Bomb disposal teams own accessories that stand on a round spigot, and our robot must carry two of them upright at its rear. Design the holder for one.

The spigot is 21.5 mm across and up to 70 mm long below its shoulder. A locking groove, 5.5 mm wide with a 10 mm core, is centred 11 mm below the shoulder. The holder goes on the rear of a vertical aluminium plate, 6 mm thick and 78 mm wide, for good. Its mouth should stand 5 mm above the plate's top edge, so that the shoulder sits clear.

An accessory weighs up to 3 kg, with its centre 150 mm above the mouth, and rough ground shakes it at 3 g. The locking device must be reachable from behind. Rain will run in. 200 a year.

A length of tube does all of this. I saw 80 mm from 6061-T6 tube, 32 mm outside and 22 mm inside, and tap one hole; then it is welded to the plate and painted with it.

The bore gives the spigot 0.5 mm of play, so it goes in when dirty. The tube is 10 mm longer than the longest spigot and open below, so rain runs out.

An M5 thread through the rear wall, 11 mm below the mouth, faces the groove. Its screw reaches into the groove and stops the accessory from lifting out. The 5 mm wall gives it a full diameter of thread.

At 3 g the accessory bends the tube with 88 N × 0.15 m = 13 N m. On 2,500 mm³ that is 5 MPa, low enough even for metal softened by welding.

The model, in FreeCAD:

```python
"""Accessory socket. Z is the height above the ground: the mouth lies at 385 and the plate's top edge at 380.
X and Y start from the tube's axis; the plate touches the tube on its +Y side, and -Y is the rear."""

import FreeCAD as App
import Part
from FreeCAD import Vector

SOCKET_D = 32
SOCKET_BORE = 22
SOCKET_Z = (305, 385)
SOCKET_SCREW_Z = 374
ALONG_Y = Vector(0, 1, 0)


def boss(d, z0, z1):
    return Part.makeCylinder(d / 2, z1 - z0, Vector(0, 0, z0))


socket = boss(SOCKET_D, *SOCKET_Z).cut(boss(SOCKET_BORE, *SOCKET_Z))

# the screw hole goes through the rear wall only, and starts 1 mm outside it
screw_y = -SOCKET_D / 2 - 1
socket = socket.cut(Part.makeCylinder(5 / 2, -screw_y, Vector(0, screw_y, SOCKET_SCREW_Z), ALONG_Y))

result = socket
Part.show(result)
```
